All power, signals and air enter our robot arm through one removable plate at the back of its base. We need 300 a year.

Measure from the base's midline (y) and the floor (z), in mm. The flat behind the plate is about 135 wide, from z 3 to 178, with an opening from y −51 to 51 and z 18 to 150. M4 threads stand at y ±58, z 12, 84 and 156. A 1 mm gasket lies between.

The plate carries:
- a size 10B bulkhead socket centred at z 40: body 64 × 33, four M4 screws 83 × 32 apart
- an M12 air union at y 40, z 76
- an M4 earth screw at y −40, z 76
- inside, a circuit board on four press-in standoffs, shank Ø4.2, at y ±38, z 92 and 140

It bears the plug's lever force and the cables' weight, among dust and oil mist. The earth joint must conduct.

Everything here is a flat plate with holes, so I laser cut it from 4 mm S235 and then drill and tap it.

Steel at 4 mm gives the M4 socket and earth screws 4 / 0.7 = 5.7 turns of thread, so these screws need no loose nuts behind the plate. Zinc plating protects it and still conducts under the earth lug, which paint would not.

The outline is 130 × 160 with 4 mm corners. That laps the base's opening by 14 mm on every side, enough for the gasket and the six screws. The socket's window is 66 × 35, which leaves its insert 1 mm a side. The union has a 12.4 mm hole. The four standoffs press into 4.2 mm holes above the socket, where the board is clear of its contacts.

The part in CadQuery (millimetres):

```python
"""Connector plate, drawn lying flat: x and y here are the brief's y and z, and z runs outward from the gasket."""

import cadquery as cq

CLEARANCE = {3: 3.4, 4: 4.5, 5: 5.5, 6: 6.6, 8: 9, 10: 11}


def grid(xs, ys):
    return [(x, y) for x in xs for y in ys]


PANEL, PANEL_T = (-65, 65, 4, 164), 4  # connector plate: y and z
PANEL_SCREWS = grid((-58, 58), (12, 84, 156))
PLUG_Z, PLUG_SCREWS, PLUG_CUTOUT = 40, grid((-41.5, 41.5), (-16, 16)), (66, 35)  # heavy-duty connector, size 10B
AIR_INLET = (40, 76)
UNION_HOLE = 12.4
EARTH_POINT = (-40, 76)
BOARD_Z = 116
BOARD_POST_D = 4.2
BOARD_SCREWS = grid((-38, 38), (-24, 24))

x0, x1, y0, y1 = PANEL
w, h = PLUG_CUTOUT

plate = (
    cq.Workplane("XY")
    .center((x0 + x1) / 2, (y0 + y1) / 2)
    .rect(x1 - x0, y1 - y0)
    .extrude(PANEL_T)
    .edges("|Z")
    .fillet(4)
)

# panel screws, air inlet and earth screw
plate = (
    plate.faces(">Z")
    .workplane(origin=(0, 0, 0))
    .pushPoints(PANEL_SCREWS)
    .hole(CLEARANCE[4])
    .pushPoints([AIR_INLET])
    .hole(UNION_HOLE)
    .pushPoints([EARTH_POINT])
    .hole(4)
)

# connector cutout and socket screws
cutout = cq.Sketch().rect(w, h).vertices().fillet(2)
plate = (
    plate.faces(">Z")
    .workplane(origin=(0, PLUG_Z, 0))
    .placeSketch(cutout)
    .cutThruAll()
    .pushPoints(PLUG_SCREWS)
    .hole(4)
)

# board posts
result = (
    plate.faces(">Z")
    .workplane(origin=(0, BOARD_Z, 0))
    .pushPoints(BOARD_SCREWS)
    .hole(BOARD_POST_D)
)
```
